- Steers one wheel of a robot: a chain turns it, and it turns the wheel's pivot. Four wheels, four a year.
- Chain: ANSI 25 (6.35 mm pitch, 3.2 mm between its inner plates, 7 mm wide, plates 5.8 mm high), driven by 18 teeth. The wheel must turn at three fifths of the driver's speed.
- Datum: the top face of the pivot's 46 mm flange. Above it the pivot is 23.97 mm in diameter.
- Three wheels have their chain's middle 1.4 mm above the datum, the fourth 10.4 mm.
- Four M5 screws on a 35 mm circle come down through this part and the flange. Their heads, or a stop arm beneath them, need a flat seat 11.8 mm above the datum.
- A stalled motor pulls 930 N on the chain.

Three fifths of the speed of 18 teeth means 30 teeth: 60.75 mm pitch diameter, 64.2 mm over the tips. They are 2.8 mm thick, to enter the chain's 3.2 mm.

The two chain levels differ by 9 mm. So the teeth sit at one end and a 9 mm hub stands on the other, 11.8 mm in all. Hub up, the part serves the lower chain; turned over, the upper one. One drawing covers all four wheels.

The hub is 46 mm across, like the flange, and stays 4.5 mm inside the chain's plates. The 24 mm bore centres on the pivot. Four 5.5 mm holes leave 2.75 mm of metal on both sides.

The chain's 930 N gives 28 N m, or 404 N at each screw. 7075 resists tooth wear better than softer aluminium and is lighter than steel. The blank is turned, the teeth are milled and the holes drilled.

CAD program (FreeCAD, mm):

```python
"""Pod sprocket. Hub up, it takes a lower chain; turned over, an upper one."""

import math

import FreeCAD as App
import Part
from FreeCAD import Vector


def polar(radius, angle, origin=(0, 0)):
    return (origin[0] + radius * math.cos(math.radians(angle)),
            origin[1] + radius * math.sin(math.radians(angle)))


def heading(a, b):
    return math.degrees(math.atan2(b[1] - a[1], b[0] - a[0]))


def on_span(a, b, along):
    """A point so far from a toward b."""
    return polar(along, heading(a, b), a)


def spaced(radius, angles):
    return [polar(radius, angle) for angle in angles]


O = Vector(0, 0, 0)
Z = Vector(0, 0, 1)
BREAK = 0.4  # lead-in chamfer on turned edges
CLEAR = {3: 3.4, 4: 4.5, 5: 5.5, 6: 6.6}  # clearance holes, ISO 273
CHAIN_PITCH = 6.35
TOOTH_W = 2.8
SEAT_R = 1.7
POD_TEETH = 30


def pitch_r(teeth):
    return CHAIN_PITCH / 2 / math.sin(math.pi / teeth)


def tip_d(teeth):
    return round(CHAIN_PITCH * (0.6 + 1 / math.tan(math.pi / teeth)), 1)


PIVOT_FLANGE = (46, 4)
PIVOT_NECK = 24
PIVOT_SCREWS = spaced(17.5, range(45, 360, 90))
CHAIN_STEP = 9
POD_SPROCKET = [(tip_d(POD_TEETH), 0, TOOTH_W), (PIVOT_FLANGE[0], TOOTH_W, TOOTH_W + CHAIN_STEP)]
POD_SPROCKET_BORE = [(PIVOT_NECK, 0, TOOTH_W + CHAIN_STEP)]


def bores(points, d, height):
    """Cutters for holes right through a piece of this height."""
    return [Part.makeCylinder(d / 2, height + 2, Vector(x, y, -1)) for x, y in points]


def contour(steps, side=1):
    """Points (r, z) along turned steps, with a chamfer on each edge that stands out; side is -1 in a bore."""
    points = []
    for k, (d, z0, z1) in enumerate(steps):
        for z, way, other in ((z0, 1, k - 1), (z1, -1, k + 1)):
            rise = side * (d - steps[other][0]) / 2 if 0 <= other < len(steps) else BREAK
            edge = [(d / 2 - side * BREAK, z), (d / 2, z + way * BREAK)][::way] if rise >= BREAK else [(d / 2, z)]
            points += [p for p in edge if p not in points]
    return points


def turned(outside, inside):
    """The half section of a turned piece, to be revolved about Z."""
    points = [Vector(r, 0, z) for r, z in contour(outside) + contour(inside, -1)[::-1]]
    return Part.Face(Part.makePolygon(points + points[:1]))


def tooth_gap(teeth):
    """One gap of a sprocket, on +X: the seat's floor, its end on the pitch polygon, the flank's end beyond the tip, and the flank's centre."""
    seat, following = (pitch_r(teeth), 0), polar(pitch_r(teeth), 360 / teeth)
    return (seat[0] - SEAT_R, 0), on_span(seat, following, SEAT_R), polar(CHAIN_PITCH - SEAT_R, heading(following, seat) + 36, following), following


def sprocket_gaps(teeth):
    floor, side, top, centre = tooth_gap(teeth)
    middle = polar(CHAIN_PITCH - SEAT_R, (heading(centre, side) + heading(centre, top)) / 2, centre)
    floor, side, middle, top = [Vector(x, y, 0) for x, y in (floor, side, middle, top)]
    other_side, other_middle, other_top = [Vector(p.x, -p.y, 0) for p in (side, middle, top)]
    beyond = Vector(top.x + CHAIN_PITCH / 2, 0, 0)
    outline = [
        Part.Arc(other_side, floor, side),
        Part.Arc(side, middle, top),
        Part.LineSegment(top, beyond),
        Part.LineSegment(beyond, other_top),
        Part.Arc(other_top, other_middle, other_side),
    ]
    gap = Part.Face(Part.Wire([curve.toShape() for curve in outline])).extrude(Z * TOOTH_W)
    return [gap.rotated(O, Z, k * 360 / teeth) for k in range(teeth)]


def sprocket(outside, inside, teeth):
    return turned(outside, inside).revolve(O, Z, 360).cut(sprocket_gaps(teeth))


piece = sprocket(POD_SPROCKET, POD_SPROCKET_BORE, POD_TEETH)
result = piece.cut(bores(PIVOT_SCREWS, CLEAR[5], TOOTH_W + CHAIN_STEP))
Part.show(result)
```
